- A soft spot on top of a machine's clear lift cover, where a hexagon key or a blade box can be set down without scratching it.
- It lies on the cover's flat top, 5 mm polycarbonate. The datum is the pad's middle: 50 mm from the cover's left edge and 145 mm behind its front.
- A stiffening rib runs front to back under the cover, 10 mm to the right of the datum.
- Load: up to 1 kg set down by hand. The cover swings up by 70° when opened, and the pad must stay on.
- Room air, splashes of deionised water, wiping.
- Two on each machine, 300 a year.

This needs no more than a piece of soft sheet. EPDM rubber stands water and wiping and is softer than polycarbonate, so it cannot scratch the cover. It is cut from 3 mm sheet, which needs no mould.

The pad measures 50 x 40 mm. It reaches over the rib, so what is set down there rests on the stiff part of the cover, and it stays 25 mm inside the cover's left edge. One kilogram on 2000 mm² presses with only 5 kPa.

The back is plain and flat, so the whole area can be glued. Many glues hold poorly on EPDM, and those with solvents can crack the polycarbonate, so the sheet is bought with a self-adhesive backing. The pad weighs a few grams, and the joint hardly notices the cover's swing. The corners have a 3 mm radius, because sharp ones are the first to peel when the cover is wiped.

The part in build123d (millimetres):

```python
"""Cover pad."""

import math
from build123d import *

UP = (0, 0, 1)
RIGHT = (1, 0, 0)
REAR = (0, 1, 0)


def both(half):
    return -half, half


def across(axis, at):
    """The sketch plane square to an axis: y, z for "x"; x, z for "y"; x, y for "z"."""
    return {"x": Plane.YZ.offset(at), "y": Plane.XZ.offset(-at), "z": Plane.XY.offset(at)}[axis]


def rectangle(us, vs, r=0):
    return [(us[0], vs[0], r), (us[1], vs[0], r), (us[1], vs[1], r), (us[0], vs[1], r)]


def outline(plane, corners):
    """A sketch through corners (u, v) or (u, v, radius)."""
    with BuildSketch(plane) as sketch:
        with BuildLine():
            Polyline(*[c[:2] for c in corners], close=True)
        make_face()
        for r in {c[2] for c in corners if len(c) > 2 and c[2]}:
            fillet([v for v in sketch.vertices() if any(c[2:] == (r,) and math.dist(c[:2], (v.X, v.Y)) < 1e-5 for c in corners)], r)
    return sketch.sketch


def raised(sketch, axis, span, mode=Mode.ADD):
    extrude(sketch, abs(span[1] - span[0]), dir={"x": RIGHT, "y": REAR, "z": UP}[axis], mode=mode)


def prism(axis, corners, span, mode=Mode.ADD):
    raised(outline(across(axis, min(span)), corners), axis, span, mode)


with BuildPart() as pad:
    prism("z", rectangle(both(25), both(20), 3), (0, 3))

result = pad.part
```
